A glove box's antechamber, a stainless tube of 360 mm bore and 2 mm wall, needs a mouth on which its outer door can seal and swing. The door is a flat disc of 400 mm, pressed on by a cylinder with 1180 N and then by the atmosphere when the chamber is pumped out; it closes on an O-ring 365 x 5.3. Seen from outside, with x to the rear and y up from the tube's axis, the door's pivot post has a 12 mm spigot at (173, 150) and its catch pin another at (-173, -150), and each is pulled outward with 590 N as the door is clamped. An M8 x 1 proximity switch faces the door's rim at (140, -140). An upright tube of 25 x 50 mm, which carries the open door's stop, stands at y 208 between x 75 and x 125. We make 12 such chambers a year.

Seal, pivot, catch and upright all refer to the same axis, so I put them on one ring. It is 12 mm 304 plate, which welds to the stainless tube. The laser cuts the outline, and the seal's groove is turned, since a laser can't make a blind groove.

The ring is 490 mm across because the spigots lie 229 mm out, which leaves 10 mm of metal beyond their holes. The bore matches the tube's 360 mm, so goods meet no step.

The groove's inner wall is 370.4 mm across. It stretches the O-ring by 1.5%, which keeps it in the upright face while the door is open. At 4.1 mm deep it squeezes the cord by 23%. 

At the top, a notch gives the upright a flat seat at y 208 and a shoulder at x 75 that places it for welding.

The part in OpenSCAD (millimetres):

```openscad
// Lock outer flange.

$fn = 360;

SWITCH_M = 8;  // proximity switches M8 x 1
RING_ID = 370;
GROOVE_W = 7;
GROOVE_DEPTH = 4.1;
LOCK_Y = 95;
LOCK_Z = 1823;
LOCK_BORE = 360;
LOCK_FLANGE_T = 12;
LOCK_FLANGE_D = 490;
SWING_R = 229;
SWING_ANGLE = 41;
POST_SPIGOT_D = 12;
MAST_Y = 195;
MAST_D = 50;
DOOR_SENSOR = polar(197.5, -45);
eps = 0.01;

function polar(r, degrees) = [r * cos(degrees), r * sin(degrees)];

module annulus(outer, inner, z0, z1) {
    translate([0, 0, z0])
        linear_extrude(z1 - z0)
            difference() {
                circle(d = outer);
                circle(d = inner);
            }
}

// For the O-ring 365 x 5.3, stretched 1.5% over the inner wall and squeezed 23%.
module seal_groove(face) {
    annulus(RING_ID + 0.4 + 2 * GROOVE_W, RING_ID + 0.4, face - GROOVE_DEPTH, face + eps);
}

// Holes through the flange.
module drill(d, points) {
    for (p = points)
        translate([p[0], p[1], -LOCK_FLANGE_T - eps])
            cylinder(d = d, h = LOCK_FLANGE_T + 2 * eps);
}

SWING_HOLES = [for (s = [-1, 1]) polar(s * SWING_R, SWING_ANGLE)];
MAST_Z = LOCK_Z + 208;

difference() {
    annulus(LOCK_FLANGE_D, LOCK_BORE, -LOCK_FLANGE_T, 0);
    seal_groove(0);
    drill(POST_SPIGOT_D, SWING_HOLES);
    drill(SWITCH_M, [DOOR_SENSOR]);
    // seat of the door post
    translate([MAST_Y - LOCK_Y - MAST_D / 2, MAST_Z - LOCK_Z, -LOCK_FLANGE_T - eps])
        cube([LOCK_FLANGE_D, LOCK_FLANGE_D, LOCK_FLANGE_T + 2 * eps]);
}
```
